This member forms the level top of a welded steel hoop that carries a robot's arm; 40 are made a year. Sizes count along its axis from the middle. At 136 mm to each side it meets a sloping tube that falls away at 45°, with an outline of 50 mm fore and aft by 40 mm in the hoop's plane, and these run on to legs 186 mm from the middle, whose lower ends stay open. On its top face, at 110 mm to each side, stand two 40 mm square tubes that lead up to the arm and pull or push with up to 8 kN each. Their upper ends are welded shut afterwards, so hot air must be able to escape at the foot. The hoop works outdoors and is painted.

The corners only weld cleanly if both outlines match, so this is the same 50 × 40 mm rectangular tube, cut at 22.5° at each end to halve the 45° turn. It measures 272 mm between the corners on its axis.

If the hoop is taken as free to turn on top of its legs, 8 kN acts on a lever of 186 − 110 = 76 mm and bends the tube with 608 Nm. With a 3 mm wall, and allowing for the hole there, the section modulus is about 5,300 mm³. That gives 115 MPa, against a yield of 355 MPa for S355, which also welds well.

Under each upright a 6.6 mm hole pierces the top wall only. It lets hot air out of the upright into this tube while its upper end is welded shut, and the lower wall stays whole. A mitre saw and a drill make the piece.

The part in CadQuery (millimetres):

```python
"""Hoop cross tube."""

from math import radians, tan
import cadquery as cq

RIGHT, LEFT = -1, 1
SIDES = {RIGHT: "right", LEFT: "left"}
CLEAR = {3: 3.4, 4: 4.5, 5: 5.5, 6: 6.6, 8: 9.0, 10: 11.0, 12: 13.5}
LEG_Y = 186
HOOP_TUBE = (50, 40)
TUBE_WALL = 3
TUBE_CORNER = 4
KNEE = 285
HOOP_TOP = 335
UPPER_Y = (110, 24)

SHOULDER_RUN = HOOP_TOP - KNEE
MITRE = 22.5


def box_section(width, height, wall, radius, start, length):
    outside = (
        cq.Workplane("XY", origin=(0, 0, start))
        .rect(width, height)
        .extrude(length)
        .edges("|Z")
        .fillet(radius)
    )
    inside = (
        cq.Workplane("XY", origin=(0, 0, start))
        .rect(width - 2 * wall, height - 2 * wall)
        .extrude(length)
        .edges("|Z")
        .fillet(radius - wall)
    )
    return outside.cut(inside)


def hoop_tube(start, end, mitres):
    """A length of the hoop along Z; the inside of the hoop lies toward -Y."""
    half = HOOP_TUBE[1]
    first, last = (half * tan(radians(m)) for m in mitres)
    tube = box_section(*HOOP_TUBE, TUBE_WALL, TUBE_CORNER, start - half, end - start + 2 * half)
    mitred = (
        cq.Workplane("YZ")
        .polyline([(-half, start + first), (half, start - first), (half, end + last), (-half, end - last)])
        .close()
        .extrude(half, both=True)
    )
    return tube.intersect(mitred)


cross = hoop_tube(SHOULDER_RUN - LEG_Y, LEG_Y - SHOULDER_RUN, (MITRE, MITRE))

# vents the upper legs
vents = (
    cq.Workplane("XZ")
    .pushPoints([(0, s * UPPER_Y[0]) for s in SIDES])
    .circle(CLEAR[6] / 2)
    .extrude(-HOOP_TUBE[1])
)

result = cross.cut(vents)
```
